One part inside the truck's nose shall hold two corner lidars and the charging contact block. Datum: floor, centreline, under the drive axle; front is −y.

- Base plate: top at z = 39, free for x = ±65, M6 threads at (±35, −240).
- Tower: front edges at y = −234, M6 threads at x = ±108, z = 212.
- Lidars hang from z = 172 at (±162, −264). Each has two M4 threads on a 32 mm circle, at 45° and 225° (mirrored on the left), and an upward plug of 14 mm.
- Contact block: back at y = −279.5, centre z = 110, M5 threads at x = ±40. Terminals at x = ±25, 20 mm above and below centre, need 26 mm openings.
- Covers: inside faces x = ±198, y = −300, corners cut from (±169, −300) to (±198, −271).
- The battery, 186 mm wide, leaves forward above z = 179.
- Shields: a folded sheet wall behind each lidar is welded to this part's underside at z = 172, with its outer faces at x = ±97 and y = −199.

A 100 N knock should move a lidar under 0.5 mm. The frame strays by 1 mm. 300 yearly.

Everything here hangs off one folded sheet: a foot on the base, an upright for the contact block, and a roof with a wing over each corner. It is 3.04 mm S235, laser cut and bent, so the lidars' places relative to each other come from one cut blank.

A wing held only at the upright would reach over 100 mm beyond it and bend under a knock. So each has a second support beside its lidar: a stay 24 mm wide, bent up and screwed to the tower. I expect about 0.3 mm under 100 N, to be tested. The stays' inner edges are 192 mm apart, and the battery passes between them.

The foot has slots, 10 × 6.6 mm. The bridge slides back until both stays lie on the tower, and only then is the foot tightened. The stays' 9 mm holes take up the frame's error in height and width.

Lengthwise the bridge follows the tower, and the contact block overlaps the rim of the nose cover's window by 5 mm. With its back at y = −279.5 the block would stand 0.6 mm behind the cover, and a tower 1 mm too far forward would push it 0.4 mm into the cover. So the upright stands 1 mm further back, at y = −278.5, and the block with it; that leaves 1.6 mm, 1 mm for the frame and 0.6 mm for cutting and bending. Foot slots and stays lie where base and tower need them.

The brief has the block's back at −279.5, so I ask the lead engineer to agree to this 1 mm: the charging contacts lie that much deeper in the window, and the dock's must reach as much further.

The wings follow the covers' cut corners, about 2 mm inside them.

The model, in CadQuery:

```python
"""Scanner bridge. It stands on the base's tongue, holds the contact block, and hangs a lidar in each corner.

Beside its lidar, each wing has an upturned stay that is screwed to the tower; the battery passes between the two."""

import cadquery as cq
from math import cos, radians, sin

SIDES = (1, -1)
SKIN = 1.9
SHEET, SHEET_R = 3.04, 3
HALF_INCH = 12.7
HEAVY = 19.05
CLEAR = {3: 3.4, 4: 4.5, 5: 5.5, 6: 6.6, 8: 9, 10: 11}
NOSE_Y = -302
FACE_Y = -240
GAP = 0.6  # between the nose cover and the contact block: twice what cutting and bending stray
FRAME_STRAY = 1  # added to that gap, as the bridge takes its place from the tower
FLOOR_GAP = 20
BASE_Z = FLOOR_GAP + HEAVY
TOWER_X = 101.6
TOWER_MID = TOWER_X + HALF_INCH / 2
HORN_Y = FACE_Y + 6
SCANNER_AT, SCANNER_PITCH, ROOF_Z = (162, -264), 32, 172
BRIDGE_HALF, BRIDGE_SCREWS = 55, [(35 * s, -240) for s in SIDES]
STAY_W, STAY_Z, STAY_HOLE = 24, 212, 9  # the tabs that hang the bridge's wings on the tower
CONTACT_Z = 110
CONTACT_PITCH = 40
BLOCK = (120, 80, 20)
CONTACT_SCREW_X = 25
BLOCK_SCREW_X = 40
TERMINAL_HOLE = 26
BRIDGE_Y = NOSE_Y + SKIN + GAP + FRAME_STRAY + BLOCK[2]


def grid(w, h, about=(0, 0)):
    return [(about[0] + a * w / 2, about[1] + b * h / 2) for a in SIDES for b in SIDES]


def ring(d, angles):
    return [(d / 2 * cos(radians(a)), d / 2 * sin(radians(a))) for a in angles]


def symmetric(*half):
    """An outline from its right half."""
    return [*half, *[(-u, v) for u, v in reversed(half)]]


SCANNER_HOLES = ring(SCANNER_PITCH, (45, 225))
CONTACT_HOLES = grid(2 * CONTACT_SCREW_X, CONTACT_PITCH)

edge = SHEET + SHEET_R
low, high = BASE_Z + edge, ROOF_Z + SHEET - edge
heel, inner, outer, relief = HORN_Y - edge, TOWER_MID - STAY_W / 2, TOWER_MID + STAY_W / 2, 4  # of a stay
root = BRIDGE_Y + edge

# the upright with its foot and both bends
upright = (
    cq.Workplane("YZ")
    .moveTo(root + 46, BASE_Z)
    .lineTo(root, BASE_Z)
    .tangentArcPoint((BRIDGE_Y, low), relative=False)
    .lineTo(BRIDGE_Y, high)
    .tangentArcPoint((root, ROOF_Z + SHEET), relative=False)
    .lineTo(root + 2, ROOF_Z + SHEET)
    .lineTo(root + 2, ROOF_Z)
    .lineTo(root, ROOF_Z)
    .tangentArcPoint((BRIDGE_Y + SHEET, high), relative=False)
    .lineTo(BRIDGE_Y + SHEET, low)
    .tangentArcPoint((root, BASE_Z + SHEET), relative=False)
    .lineTo(root + 46, BASE_Z + SHEET)
    .close()
    .extrude(BRIDGE_HALF, both=True)
    .faces("<Y")
    .workplane(origin=(0, BRIDGE_Y, CONTACT_Z))
    .pushPoints(CONTACT_HOLES)
    .hole(TERMINAL_HOLE)
    .pushPoints([(s * BLOCK_SCREW_X, 0) for s in SIDES])
    .hole(CLEAR[5])
)
slots = (
    cq.Workplane("XY", origin=(0, 0, BASE_Z))
    .pushPoints(BRIDGE_SCREWS)
    .slot2D(10, CLEAR[6], 90)  # the bridge slides back until its stays lie on the tower
    .extrude(SHEET)
)

wing = [(BRIDGE_HALF, root), (BRIDGE_HALF, root + 2), (BRIDGE_HALF + 4, root + 2), (BRIDGE_HALF + 4, -280), (78, -298), (168, -298), (196, -270),
        (196, -194), (outer + relief, -194), (outer + relief, heel - 2), (outer, heel - 2), (outer, heel), (inner, heel), (inner, heel - 2),
        (BRIDGE_HALF - 3, heel - 2), (BRIDGE_HALF - 11, heel - 10)]
roof = (
    cq.Workplane("XY", origin=(0, 0, ROOF_Z))
    .polyline(symmetric(*wing))
    .close()
    .pushPoints([(s * SCANNER_AT[0], SCANNER_AT[1]) for s in SIDES])
    .circle(9)
    .pushPoints([(s * (SCANNER_AT[0] + x), SCANNER_AT[1] + y) for s in SIDES for x, y in SCANNER_HOLES])
    .circle(CLEAR[4] / 2)
    .extrude(SHEET)
)

stay = (
    cq.Workplane("YZ", origin=(inner, 0, 0))
    .moveTo(heel - 2, ROOF_Z)
    .lineTo(heel, ROOF_Z)
    .tangentArcPoint((HORN_Y, ROOF_Z + edge), relative=False)
    .lineTo(HORN_Y, STAY_Z + STAY_W / 2)
    .lineTo(HORN_Y - SHEET, STAY_Z + STAY_W / 2)
    .lineTo(HORN_Y - SHEET, ROOF_Z + edge)
    .tangentArcPoint((heel, ROOF_Z + SHEET), relative=False)
    .lineTo(heel - 2, ROOF_Z + SHEET)
    .close()
    .extrude(STAY_W)
    .faces(">Z")
    .edges("|Y")
    .fillet(4)
    .faces(">Y")
    .workplane(origin=(TOWER_MID, HORN_Y, STAY_Z))
    .hole(STAY_HOLE)
)

result = upright.cut(slots).union(roof).union(stay).union(stay.mirror("YZ"))
```
